The bar at the heart of a scrubbing robot's squeegee holds two rubber blades, one ahead and one behind, and the pipe that sucks water from between them. The robot leaves a wet strip 396 mm wide, and the bar must lead that water to the pipe.

From the centre line, mid-body (y rearward) and floor, in mm:
- Suction pipe: 22 across, upright through the bar at (0, 276).
- Carrying arm: lies on the bar at z 68, with M6 knobs at x ±89.2, y 269.
- Wall rollers: on M5 screws from above, at x ±253.4, y 216.6.
- Blades: 3 thick and 66 high, down to the floor, clamped by M4 screws through both. About 28 must stay free to bend.

The squeegee presses on the floor with about 45 N. It is wet with detergent all day. We need 2,000 a year.

One arc of 570 mm radius passes through the pipe, both knobs and both wall rollers, and it also does the job. Its ends lie about 64 mm ahead of its middle, so water slides along the blades to the pipe.

A rectangular tube 30 × 40 × 3 mm, rolled to that arc, gives upright sides for the blades and a flat top for the arm. Aluminium 6063-T6 is light and, powder-coated, stands the detergent. Rolling strains its outer face by only 15/570 = 2.6 %.

The tube runs from z 28 to 68, which leaves the blades their 28 mm. It spans 525 mm between the middles of its ends, well over the wet strip.

Six 4.5 mm holes go straight through for the blade screws, and a 22 mm hole through top and bottom takes the pipe. The 3 mm wall is too thin for threads, so the top has 9 and 7 mm holes for M6 and M5 rivet nuts.

The part in CadQuery (millimetres):

```python
"""Squeegee bar."""

import math
import cadquery as cq

SIDES = (1, -1)
PLATE = 3
RIVET_NUTS = {5: 7, 6: 9}
BAR_R, BAR_Y, BAR_W, BAR_Z = 570, 276, 30, (28, 68)
BAR_CENTRE = (0, BAR_Y - BAR_R)
BAR_ANGLE = 27.4
GUARD_ANGLE = 26.4
KNOB_ANGLE = 9
SPIGOT = (22, 18, 84)
BOLT_ANGLES, BOLT_Z = (-24, -14.5, -5, 5, 14.5, 24), 46


def polar(radius, degrees, about=(0, 0)):
    return about[0] + radius * math.cos(math.radians(degrees)), about[1] + radius * math.sin(math.radians(degrees))


def both(spots):
    return [(s * x, y) for s in SIDES for x, y in spots]


def on_bar(angle, radius=BAR_R):
    return polar(radius, 90 - angle, BAR_CENTRE)


def curved(r0, r1, angle, z0, z1):
    return (
        cq.Workplane("XY", origin=(0, 0, z0))
        .moveTo(*on_bar(-angle, r0))
        .threePointArc(on_bar(0, r0), on_bar(angle, r0))
        .lineTo(*on_bar(angle, r1))
        .threePointArc(on_bar(0, r1), on_bar(-angle, r1))
        .close()
        .extrude(z1 - z0)
    )


(z0, z1), half = BAR_Z, BAR_W / 2
bar = curved(BAR_R - half, BAR_R + half, BAR_ANGLE, z0, z1).cut(
    curved(BAR_R - half + PLATE, BAR_R + half - PLATE, BAR_ANGLE + 1, z0 + PLATE, z1 - PLATE)
)

for a in BOLT_ANGLES:
    radial = cq.Plane(origin=(*on_bar(a, BAR_R - 30), BOLT_Z), xDir=(0, 0, 1), normal=(*polar(1, 90 - a), 0))
    bar = bar.cut(cq.Workplane(radial).circle(4.5 / 2).extrude(60))

bar = (
    bar.faces(">Z")
    .workplane(origin=(0, 0, z1))
    .pushPoints([on_bar(0)])
    .hole(SPIGOT[0])
    .pushPoints(both([on_bar(KNOB_ANGLE)]))
    .hole(RIVET_NUTS[6], PLATE)
    .pushPoints(both([on_bar(GUARD_ANGLE)]))
    .hole(RIVET_NUTS[5], PLATE)
)

result = bar
```
